- The central member of a weight carriage that slides on two upright rods.
- Datum: the member's centre.
- Guide sleeves: 38 mm tubes, upright, 67 mm either side, to be welded in.
- Lifting rod: 20 mm, upright through the centre. It is held by a 10 × 50 mm spring pin, which crosses it front to back 10 mm below the datum.
- Horn mounts: 50 mm deep, welded on at 90 mm either side. Their undersides, like those of the sleeves, are 25 mm below the datum.
- Load: 1,450 N up at the rod, 725 N down on each side, 113 mm beyond the mounting faces.
- Without plates, the carriage must outweigh a hanging 5.5 kg bar by at least 20 N. Its other pieces weigh 5.3 kg.
- The welding jig needs a location that shows which way round it lies.
- 2,000 a year.

The empty carriage decides this part. It needs 2.2 kg here, and a 50 mm square tube with a 2.5 mm wall would weigh about 0.55 kg. Solid 50 mm square bar in S235, 180 mm long, weighs 2.5 kg after drilling and leaves some 22 N. Separate ballast would do the same with more pieces.

Solid bar also seats the spring pin for almost 15 mm on each side of the rod. A thin wall would hold it over 2.5 mm only.

The sleeve holes are 38.4 mm, with room to slide the tubes in before welding. They leave 5.8 mm of steel at front and back. There the horn's load gives 725 × 136 / 4,830 mm³ = 20 MPa. The rod's hole is 20.5 mm.

A blind 8 mm hole in one long face, 50 mm off centre, locates the bar in the jig. The pin hole is masked when the carriage is powder-coated.

CAD program (FreeCAD, mm):

```python
"""Crosspiece."""

import FreeCAD as App
import Part
from FreeCAD import Vector

TUBE = 50
PLATE = 5
WELD_PLAY = 0.4
ROD_X = 67
GUIDE_D = 38
CARRIAGE_HALF = 90
JIG_X = -50
JIG_D = 8
PIN_DROP = 10
CARRIAGE_CORNER = 2  # the crosspiece is solid: it seats the whole spring pin, and the bare carriage outweighs the lat bar
STEM_HOLE = 20.5
STEM_PIN = 10

bar = Part.makeBox(2 * CARRIAGE_HALF, TUBE, TUBE, Vector(-CARRIAGE_HALF, -TUBE / 2, -TUBE / 2))
long_edges = [e for e in bar.Edges if e.Length > TUBE + 1]
bar = bar.makeFillet(CARRIAGE_CORNER, long_edges)

for x, d in [(-ROD_X, GUIDE_D + WELD_PLAY), (ROD_X, GUIDE_D + WELD_PLAY), (0, STEM_HOLE)]:
    bar = bar.cut(Part.makeCylinder(d / 2, TUBE + 2, Vector(x, 0, -TUBE / 2 - 1)))
bar = bar.cut(
    Part.makeCylinder(STEM_PIN / 2, TUBE + 2, Vector(0, -TUBE / 2 - 1, -PIN_DROP), Vector(0, 1, 0))
)

jig_hole = Part.makeCylinder(JIG_D / 2, PLATE, Vector(JIG_X, -TUBE / 2, 0), Vector(0, 1, 0))
jig_tip = Part.makeCone(
    JIG_D / 2, 0, 0.3 * JIG_D, Vector(JIG_X, -TUBE / 2 + PLATE, 0), Vector(0, 1, 0)
)
bar = bar.cut(jig_hole.fuse(jig_tip))  # for the welding jig

result = bar.removeSplitter()
Part.show(result)
```
